Each side of a toy robot's head carries a round ear disc, fixed and decorative, which children will pick at. It sits on a flat round pad of 27.5 mm. The head's two shells meet in an upright plane 7 mm behind the pad's centre, and leave a slot there as they close: 7.2 mm fore and aft, 4.1 mm high in the middle and 3.8 mm at its ends, through a wall about 3.8 mm thick. The disc should have a sunken outer face and be held without any visible fastener. Indoor use; 120,000 a year.

The shells close round the slot, so they can hold the cap without screw or glue. A stem of 7 x 3.6 mm passes the slot, and a flange 11 mm long and 2.2 mm thick behind the wall is too long to come back through. The stem is 4.3 mm long, which leaves about 0.5 mm of play over the wall. Being oblong, it also stops the cap from turning.

The stem stands 7 mm behind the disc's centre, because that is where the shells meet. The disc is 24 mm across, inside the pad's edge, and 4.4 mm thick, with a face sunk by 1.3 mm.

It is moulded in ABS. The mould parts through the middle of the stem, which frees the flange; the sunken face looks sideways to that pull, so a slide forms it.

The part in FreeCAD (millimetres):

```python
"""Ear cap. Along x from its seat; the stem lies in the head's parting, behind the cap's middle."""

import math
import FreeCAD as App
import Part
from FreeCAD import Vector

DRAFT = 1

EAR_AHEAD = 7
EAR_X = 34
EAR_D = 24
EAR_T = 4.4
EAR_SUNK = 1.3
EAR_STEM, EAR_KEY = (7, 3.6), 2  # section of the cap's stem, and how far its flange stands out


def slope(degrees):
    return math.tan(math.radians(degrees))


r, depth = EAR_D / 2, EAR_X - 29.7


def key(h):
    """The outline of the stem and its flange at height h, narrowed by the draft on either side of the parting."""
    by = abs(h) * slope(DRAFT)
    half = EAR_STEM[0] / 2 - by
    front, neck, back = 0.5 - by, -depth - by, -depth - 2.2 + by
    points = [(front, -half), (neck, -half), (neck, -half - EAR_KEY), (back, -half - EAR_KEY),
              (back, half + EAR_KEY), (neck, half + EAR_KEY), (neck, half), (front, half)]
    points = [Vector(x, y + EAR_AHEAD, h) for x, y in points]
    return Part.makePolygon(points + points[:1])


profile = [(0, 0), (0.45, r), (EAR_T - 1.2, r - 0.2), (EAR_T, r - 1.3), (EAR_T, r - 2.6),
           (EAR_T - EAR_SUNK, r - 3.8), (EAR_T - EAR_SUNK, 0), (0, 0)]
face = Part.Face(Part.makePolygon([Vector(x, y, 0) for x, y in profile]))
cap = face.revolve(Vector(0, 0, 0), Vector(1, 0, 0), 360)

halves = [Part.makeLoft([key(0), key(way * EAR_STEM[1] / 2)], True, True) for way in (1, -1)]

result = cap.multiFuse(halves).removeSplitter()
Part.show(result)
```
